- Purpose: holds two frame plates 15 mm apart in a small quadcopter.
- Datum: the lower end face, on the post's axis.
- Below: a 1.8 mm plate. Above, at 15 mm: a 1.2 mm plate. An M2 × 0.4 screw, 6 mm long under its head, comes through each.
- Soft mounts with 3.4 mm seats are pushed over the post and must not creep up it.
- A 35 mm propeller turns beside the post, its axis 20.3 mm away, so nothing may reach 2.8 mm from the post's axis.
- Load: up to 45 N of compression when the frame is squeezed by hand.
- 1,800 a year.

Compression is no concern: the smallest section, the chamfered end round an M2 thread, has 3.5 mm² and sees 13 MPa from 45 N. The diameter comes from its neighbours. It leaves 0.75 mm of wall outside the thread, fills the 3.4 mm soft seats with a slight stretch, and stays about 1 mm clear of the propeller.

The screws reach 4.2 mm into the lower end and 4.8 mm into the upper. Each end is tapped 5.5 mm deep, so neither screw bottoms. A 1.6 mm core hole runs right through, and 0.3 mm chamfers lead the soft mounts on.

The post is turned from 6061-T6 bar. The knurl that holds the mounts is rolled first, while the bar is solid and supported by a centre; drilling, tapping and anodising follow. A smooth post would stretch the 3.4 mm seats by only 0.1 mm and give them no edge to catch on, so the mounts could creep. The knurl therefore runs from chamfer to chamfer and stands 0.05 mm proud, or 3.6 mm over its crests, which doubles the stretch. It is a diamond knurl of 0.8 mm pitch; the model draws its points square, in staggered rows.

The model, in CadQuery:

```python
"""Standoff, knurled so that the soft mounts don't creep."""

import cadquery as cq

M2 = 2
M2_PITCH = 0.4
POST_D, POST_H, POST_CHAMFER = 3.5, 15, 0.3
POST_CORE, POST_TAPPED = M2 - M2_PITCH, 5.5
KNURL_D, KNURL_PITCH, KNURL_POINTS, KNURL_ROWS = 3.6, 0.8, 14, 18  # over the crests; points in each row

# Rolled diamond knurl, drawn as square points; every other row is turned by half a pitch
ROWS = [
    cq.Location((0, 0, POST_CHAMFER + (k + 0.25) * KNURL_PITCH), (0, 0, 1), k % 2 * 180 / KNURL_POINTS)
    for k in range(KNURL_ROWS)
]

gaps = (
    cq.Workplane("XY")
    .polarArray(KNURL_D / 2, 0, 360, KNURL_POINTS)
    .rect(KNURL_PITCH / 4, KNURL_PITCH / 2)
    .extrude(KNURL_PITCH / 2)
)
row = cq.Workplane("XY").circle(KNURL_D / 2).extrude(KNURL_PITCH / 2).cut(gaps)
knurl = cq.Workplane("XY").pushPoints(ROWS).eachpoint(lambda loc: row.val().moved(loc))

post = (
    cq.Workplane("XY")
    .circle(POST_D / 2)
    .extrude(POST_H)
    .edges("%CIRCLE")
    .chamfer(POST_CHAMFER)
    .union(knurl)
    .faces(">Z").workplane().hole(POST_CORE)
    .faces(">Z").workplane().hole(M2, POST_TAPPED)
    .faces("<Z").workplane().hole(M2, POST_TAPPED)
)

result = post
```
